Rear half of a relay socket's housing. Datum: centre of its back; x width, y length, z to the front.

- Clips on a TH35 rail (35 mm, 1 mm lips) lying across y = 0, or takes M3 panel screws at x = ±15.
- A sprung catch, 10 x 2.6 mm with 11.8 mm wide wings, slides 2 mm along y below the rail.
- Eight live bars, 3.7 mm wide, have their undersides at z 14.5. Their screws stand at (±4.15, ±26.1) and (±11.3, ±21.2), and the tips 3.5 mm further out. Each screw is pushed with 100 N.
- Eight contact pads at z 11.3, on a 9.5 mm radius, the first at 22.5 degrees from x and the rest 45 degrees apart, each push with 10 N.
- Wires up to 2.5 mm² enter from both ends under the bars.
- A clamp cage, 5.8 x 5.4 mm, hangs round each bar on its screw. Open, it rests at z 10.3, and its tail, 2.5 mm wide, reaches down to z 7.7.
- A hold-down wire for the relay hooks into both sides at y = 0, about z 16.
- The front half meets it at z 21.4. Its 1 mm barbs stand at x = ±17.2, y = ±25. Its 1.3 mm partitions come down to z 7.2, its 1.3 mm fins between the wires to z 4.4, and its pillars round the panel screws, 7.6 mm wide, to z 7.
- 400 V, V-0, up to 70 °C; 200,000 a year.

The base has to insulate, carry the screwdriver's push and hold the rail, so it is one injection moulding in PA6-GF30 V0.

- A deck, z 5.8 to 8 and closed but for the panel-screw holes, separates live metal from the rail. Grooves 1 mm deep take the partitions, so leakage must go round their ends.
- Each bar rests on a wire stop behind its screw and on two ledges beside the wire mouth. With supports 3.1 and 1.9 mm from the screw, the ledges take 100 x 3.1/5 = 62 N, which is to be tested.
- Mouths are 3.6 x 3.1 mm and flare outward to lead the wire in.
- Two hooks, 1.8 mm thick, reach 2 mm into the rail's channel, behind the upper lip. Their slots narrow at 1 in 3, so the lip is wedged.
- The side walls, about 1.6 mm thick, spring over the barbs, which snap into windows 2.4 x 1.7 mm.
- The back is cored to keep walls even. Windows, hook slots and mouths need four slides.

The model, in CadQuery:

```python
"""Base."""

import math

import cadquery as cq

WIDTH, LENGTH, DEPTH = 38, 65, 26
CORNER_R, EDGE_R = 2, 0.8
DRAFT = 0.5
WALL, PLAY = 1.2, 0.2
PLATE_Z = 4.4
APRON_Z = 5.2
SEAM_Z = 21.4
UNDER_DECK_Z = 5.8
DECK_Z = 8
STRIP_Z = 11.3
BAR_Z = 14.5
PIN_R = 17.45 / 2
BORE = 8.4
KEY_W = 2.5
KEY_R = 5.6
INNER = INNER_X, INNER_Y = 4.15, 26.1
OUTER = OUTER_X, OUTER_Y = 11.3, 21.2
OUTER_ANGLE = 22.5
CELL = 6
RIB = 1.3
TONGUE = 1
GUARD_FROM = 1.8
SILL_FROM = 2.9
BAR_TIP = 3.5
GUARD_TO = 4.6
GUARD_W, MOUTH_W, LEDGE_W, LEDGE_H, FUNNEL = 5.7, 3.6, 0.35, 0.8, 22
FIN_PITCH, FIN_FROM, FIN_TO = 8.3, 28, 31.7
SIDE_Y = 27.6
DECK_Y = 29.1
SIDE_X, TAB_W = 17.2, 5.2
TAB_Y = SIDE_Y - TAB_W / 2
CATCH_W, CATCH_H = 2.4, 1.7
RECESS_X, VEE_Y, VEE_Z, REAR_RECESS_W = 17.8, 11.5, 15.8, 10.6
WINDOW_W, WINDOW_H, NICK, SLOT_H = 4.5, 2.4, 1.2, 2.7
FIX_X = 15
FIX_HOLE = 3.2
FIX_SEAT = 6
PILLAR_W = 7.6
FOOT_X = 16
RAIL_Y, HOOK_T, HOOK_REACH = 35.4 / 2, 1.8, 2
RAIL_Z = 3
HOOK_W = 6
WEDGE_SLOPE = 1 / 3
HOOK_WEDGE = 0.7
LATCH_W = 10
LATCH_T = 2.6
LATCH_STROKE = 2
WING_W = 0.9
WING_T = 1.1
LEG_TIP = 4
LUG_W = 6.6
LUG_T = 1.5
LEG_RAMP = 2.2
ACCESS_W, ACCESS_L = 5, 2.5
GUIDE_W, SEAT_Y, POCKET_X, POCKET_W = 15, 26.6, 3.9, 2
SPRING_D = 3
SPRING_L = SEAT_Y - RAIL_Y - LUG_T
STRIP_W = 3.7
ROOT_W = 1.4
LEAF_W = 3.2
FORK_R = PIN_R + 0.8
CAGE_T = 0.9
TAIL_L = 2.6
CAGE_STROKE = 3.2
CLAMP_GAP = 0.1
CAGE_Z = BAR_Z - CLAMP_GAP - CAGE_T
CAGE_SEAT_Z = CAGE_Z - CAGE_STROKE
SILL_Z = CAGE_SEAT_Z + CAGE_T + PLAY
TAIL_SLOT = MOUTH_W - 2 * LEDGE_W

LEAN = math.tan(math.radians(DRAFT))
FIXES = [(FIX_X, 0), (-FIX_X, 0)]
RECESSES = [(RECESS_X, 0), (-RECESS_X, 0)]
HOOKS = [(side * (WIDTH - HOOK_W) / 2, RAIL_Y - HOOK_REACH / 2) for side in (1, -1)]


def level(z):
    return cq.Workplane("XY", origin=(0, 0, z))


def at(*points):
    return cq.Workplane("XY").pushPoints(points)


def drafted(places, width, length, start, end, taper=DRAFT, outline=cq.Workplane.rect):
    """Prisms from one level to another; a positive taper narrows them on the way."""
    loss = 2 * abs(end - start) * math.tan(math.radians(taper))
    near = outline(level(start), width, length)
    far = outline(near.workplane(offset=end - start), width - loss, length - loss)
    prism = far.loft(ruled=True).val()
    return places.eachpoint(lambda loc: prism.moved(loc)).combine()


def flared(outline, depth, angle):
    """A prism on a closed outline that widens on its way and keeps its corners sharp"""
    near = outline.val()
    far = near.offset2D(abs(depth) * math.tan(math.radians(angle)), "intersection")[0]
    far = far.translate(outline.plane.zDir * depth)
    return cq.Workplane(obj=cq.Solid.makeLoft([near, far], True))


def at_terminals(width, start, end, low, high):
    """A drafted block at each terminal; start and end count from its screw toward its wire."""
    middle = (start + end) / 2
    points = [(i * x, j * (y + middle)) for x, y in (INNER, OUTER) for i in (1, -1) for j in (1, -1)]
    return drafted(at(*points), width, end - start, low, high)


def wire_entries():
    """Eight funnels, each with two ledges for the bar's tip, and the slope behind the inner ones"""
    half = MOUTH_W / 2
    entries = (
        cq.Workplane("YZ")
        .polyline([(DECK_Y, APRON_Z), (FIN_TO, APRON_Z), (FIN_TO, SILL_Z), (INNER_Y + GUARD_TO, SILL_Z)])
        .close()
        .extrude(FIN_PITCH + RIB)
    )
    for x, y in (INNER, OUTER):
        mouth = (
            cq.Workplane("XZ", origin=(x, y + BAR_TIP, 0))
            .polyline([(-half, SILL_Z), (half, SILL_Z), (half, BAR_Z - LEDGE_H), (half - LEDGE_W, BAR_Z),
                       (LEDGE_W - half, BAR_Z), (-half, BAR_Z - LEDGE_H)])
            .close()
        )
        funnel = flared(mouth, BAR_TIP - GUARD_TO, FUNNEL)
        entries = entries.union(mouth.extrude(BAR_TIP - GUARD_FROM)).union(funnel)
    return entries.mirror("YZ", union=True).mirror("XZ", union=True)


def partitions(width):
    """Plan of the walls between the eight paths"""
    lane_x, end_y = (INNER_X + OUTER_X) / 2, FIN_FROM + width / 2
    lane_y = (lane_x + FIN_FROM) / 2
    diagonal = 2 * math.hypot(lane_x, lane_x)
    return (
        cq.Sketch()
        .slot(diagonal, width, 45)
        .slot(diagonal, width, -45)
        .push([(i * lane_x, j * lane_y) for i in (1, -1) for j in (1, -1)])
        .slot(FIN_FROM - lane_x, width, 90)
        .reset()
        .rect(width, 2 * end_y)
        .rect(2 * FIX_X - FIX_SEAT + width, width)
        .circle(BORE / 2 + WALL - width / 2, mode="s")
        # The wall round the keyway lets the cover into the base one way round only
        .push([(0, KEY_W / 2 - KEY_R)])
        .circle((KEY_W + RIB + width) / 2)
        .reset()
    )


def vee_recess():
    """The V that leads the hold-down wire to its window in the right side."""
    return (
        cq.Workplane("YZ", origin=(RECESS_X, 0, 0))
        .polyline([(-WINDOW_W / 2, VEE_Z), (WINDOW_W / 2, VEE_Z), (VEE_Y, DEPTH), (-VEE_Y, DEPTH)])
        .close()
        .extrude(WIDTH / 2 - RECESS_X)
    )


def tray_room():
    """The room between the base's side walls, which are thicker behind the V"""
    room = drafted(at((0, 0)), 2 * SIDE_X + PLAY, LENGTH, DECK_Z, DEPTH, -DRAFT)
    return room.cut(drafted(at(*RECESSES), 2 * WALL - PLAY, 2 * VEE_Y, DECK_Z, DEPTH))


def side_openings():
    """The recesses and windows in the base's right side, and the wedged slot in front of its rail hook."""
    depth = WIDTH / 2 - RECESS_X + WALL
    windows = (
        cq.Workplane("YZ", origin=(RECESS_X - WALL, 0, 0))
        .pushPoints([(0, VEE_Z - WINDOW_H / 2)])
        .rect(WINDOW_W, WINDOW_H)
        .extrude(depth)
        .pushPoints([(0, VEE_Z)])
        .slot2D(2 * NICK, NICK, 90)
        .extrude(depth)
        .pushPoints([(TAB_Y, SEAM_Z + CATCH_H / 2), (-TAB_Y, SEAM_Z + CATCH_H / 2)])
        .rect(CATCH_W, CATCH_H)
        .extrude(depth)
    )
    rear_recess = (
        cq.Workplane("YZ", origin=(RECESS_X, 0, 0))
        .pushPoints([(0, UNDER_DECK_Z / 2)])
        .rect(REAR_RECESS_W, UNDER_DECK_Z)
        .extrude(WIDTH / 2 - RECESS_X)
    )
    mouth_y = RAIL_Y - HOOK_REACH - 1
    hook_slot = (
        cq.Workplane("YZ", origin=(WIDTH / 2 - HOOK_W, 0, 0))
        .polyline([(mouth_y, HOOK_T), (RAIL_Y - HOOK_WEDGE, HOOK_T), (RAIL_Y, HOOK_T + HOOK_WEDGE * WEDGE_SLOPE),
                   (RAIL_Y, RAIL_Z), (mouth_y, RAIL_Z)])
        .close()
    )
    return vee_recess().union(windows).union(rear_recess).union(flared(hook_slot, HOOK_W, DRAFT))


def latch_track():
    """The T-slot in which the rail latch runs"""
    stem_x = LATCH_W / 2 + PLAY
    wing_x = stem_x + WING_W
    top = LATCH_T + PLAY
    wing_z = top - WING_T - 1.5 * PLAY
    low = top - 2 * LATCH_T
    profile = (
        cq.Workplane("XZ", origin=(0, 1 - RAIL_Y, 0))
        .polyline([(-stem_x, low), (stem_x, low), (stem_x, wing_z), (wing_x, wing_z),
                   (wing_x, top), (-wing_x, top), (-wing_x, wing_z), (-stem_x, wing_z)])
        .close()
    )
    return flared(profile, LENGTH / 2 - RAIL_Y + 2, DRAFT)


def cored(room, start, end, taper=0):
    """Leaves rail shoulders, hooks, bosses and latch guides in a room, and opens the spring channel."""
    shoulder_y = RAIL_Y + RIB / 2
    boss_w = FIX_HOLE + 2 * RIB
    pocket_l = SPRING_L - LATCH_STROKE - WALL
    pocket_y = pocket_l / 2 - SEAT_Y
    return (
        room
        .cut(drafted(at((0, shoulder_y), (0, -shoulder_y)), WIDTH, RIB, start, end, -taper))
        .cut(drafted(at(*HOOKS), HOOK_W, HOOK_REACH, start, end, -taper))
        .cut(drafted(at(*RECESSES), 2 * (RECESS_X - FIX_X) + boss_w, boss_w, start, end, -taper,
                     cq.Workplane.slot2D))
        .cut(drafted(at(*RECESSES), 2 * RIB, REAR_RECESS_W + 2 * RIB, start, end, -taper))
        .cut(drafted(at((0, HOOK_REACH - RAIL_Y - LENGTH / 2)), GUIDE_W, LENGTH, start, end, -taper))
        .union(drafted(at((0, -RAIL_Y)), LUG_W + 3 * PLAY, 2 * (LUG_T + LATCH_STROKE), start, end, taper))
        .union(drafted(at((0, -RAIL_Y)), SPRING_D + 2 * PLAY, 2 * (SEAT_Y - RAIL_Y), start, end, taper))
        .union(drafted(at((POCKET_X, pocket_y), (-POCKET_X, pocket_y)), POCKET_W, pocket_l, start, end, taper))
    )


# Back plate, apron under the wire bays, and deck
base = (
    cq.Workplane("XY")
    .rect(WIDTH, LENGTH)
    .extrude(PLATE_Z)
    .edges("|Z")
    .fillet(CORNER_R)
    .faces("<Z")
    .edges()
    .fillet(EDGE_R / 2)
)
apron_x, apron_y = FIN_PITCH + 1, SIDE_Y - PLAY
apron = (
    level(PLATE_Z)
    .polyline([(SIDE_X, -apron_y), (SIDE_X, apron_y), (apron_x, LENGTH / 2), (-apron_x, LENGTH / 2),
               (-SIDE_X, apron_y), (-SIDE_X, -apron_y), (-apron_x, -LENGTH / 2), (apron_x, -LENGTH / 2)])
    .close()
    .extrude(APRON_Z - PLATE_Z)
)
base = base.union(apron).union(drafted(at((0, 0)), 2 * FIN_PITCH, 2 * DECK_Y, PLATE_Z, DECK_Z))

# Side walls with their tabs; the walls give as the barbs pass
wall_y = SIDE_Y + PLAY / 2
gap_y = SIDE_Y - TAB_W + PLAY / 2
wall_side = [
    (wall_y, PLATE_Z),
    (wall_y - (DEPTH - PLATE_Z) * LEAN, DEPTH),
    (gap_y, DEPTH),
    (gap_y - (DEPTH - SEAM_Z) * LEAN, SEAM_Z),
]
walls = (
    cq.Workplane("YZ")
    .polyline(wall_side + [(-y, z) for y, z in reversed(wall_side)])
    .close()
    .extrude(WIDTH / 2, both=True)
    .edges("|Y and >Z")
    .fillet(EDGE_R)
)
base = base.union(walls).cut(tray_room())

# Grooves for the cover's partitions, pillars and fins
grooves = (
    partitions(RIB + PLAY / 2)
    .push(RECESSES)
    .slot(2 * (RECESS_X - FIX_X), PILLAR_W + PLAY / 2)
    .reset()
    .rect(2 * (RECESS_X - WALL) + PLAY, LENGTH, mode="i")
    .clean()
)
base = base.cut(level(DECK_Z - TONGUE).placeSketch(grooves).extrude(TONGUE))
fins = cq.Workplane("XY").rarray(FIN_PITCH, FIN_FROM + FIN_TO, 3, 2)
base = base.cut(drafted(fins, RIB + 2 * PLAY, FIN_TO - FIN_FROM + 2 * PLAY, APRON_Z - TONGUE, DECK_Z, -DRAFT))

# Posts under the forks, and seats for the open cages
forks = cq.Workplane("XY").polarArray(FORK_R, OUTER_ANGLE, 360, 8)
base = base.union(drafted(forks, LEAF_W, ROOT_W, DECK_Z, STRIP_Z))
base = base.union(at_terminals(GUARD_W, -WALL / 2, GUARD_TO, APRON_Z, CAGE_SEAT_Z))

# Each bar lies on a wire stop and a finger guard, which take the screwdriver's push
base = base.union(at_terminals(STRIP_W, -CELL / 2 - WALL, -CELL / 2, APRON_Z, BAR_Z))
base = base.union(at_terminals(GUARD_W, GUARD_FROM, GUARD_TO, APRON_Z, BAR_Z))
# The cage's tail runs in a slot between the guard's ledges
base = base.cut(at_terminals(TAIL_SLOT, WALL / 2, SILL_FROM, BAR_Z, CAGE_SEAT_Z - TAIL_L - PLAY))
base = base.cut(wire_entries())

# Cored back with rail shoulders, bosses, latch guides and spring channel
back_room = (
    cq.Workplane("XY")
    .rect(WIDTH - 2 * RIB, LENGTH - 2 * RIB)
    .extrude(RAIL_Z)
    .edges("|Z")
    .fillet(CORNER_R - RIB)
)
base = base.cut(cored(back_room, 0, RAIL_Z))
deck_room = drafted(at((0, 0)), WIDTH - 2 * RIB, 2 * SEAT_Y, RAIL_Z, UNDER_DECK_Z)
base = base.cut(cored(deck_room, RAIL_Z, UNDER_DECK_Z, DRAFT))
fix_hole = cq.Solid.makeCone(FIX_HOLE / 2 + DECK_Z * LEAN, FIX_HOLE / 2, DECK_Z)
base = base.cut(at(*FIXES).eachpoint(lambda loc: fix_hole.moved(loc)).combine())

# DIN foot: the rail's channel, with two fixed hooks
# Feet under the panel screws reach the panel, or stand free in the rail's trough
foot_x = (WIDTH / 2 + FOOT_X) / 2
channel = (
    cq.Sketch()
    .rect(WIDTH, 2 * RAIL_Y)
    .push(FIXES)
    .circle(FIX_HOLE / 2 + RIB, mode="s")
    .reset()
    .push([(foot_x, 0), (-foot_x, 0)])
    .rect(WIDTH / 2 - FOOT_X, PILLAR_W)
    .reset()
    .push(HOOKS)
    .rect(HOOK_W, HOOK_REACH, mode="s")
    .reset()
    .clean()
)
base = base.cut(cq.Workplane("XY").placeSketch(channel).extrude(RAIL_Z))
base = base.cut(level(SEAM_Z - SLOT_H).rect(WIDTH, FIX_SEAT).extrude(SLOT_H))
right = side_openings()
base = base.cut(right).cut(right.mirror("YZ"))

# Track of the rail latch, with a gap in each side for its barbs
base = base.cut(latch_track())
gap_l = LATCH_STROKE + LEG_RAMP + PLAY
base = base.cut(
    cq.Workplane("XY", origin=(0, -RAIL_Y - LEG_TIP - gap_l / 2, 0))
    .rect(GUIDE_W + WALL, gap_l)
    .extrude(RAIL_Z + 2 * PLAY)
)

# A screwdriver laid along the cover's lower end reaches the latch's eye through this notch
base = base.cut(cq.Workplane("XY", origin=(0, -LENGTH / 2, 0)).box(ACCESS_W, 2 * ACCESS_L, 2 * APRON_Z))

result = base
```
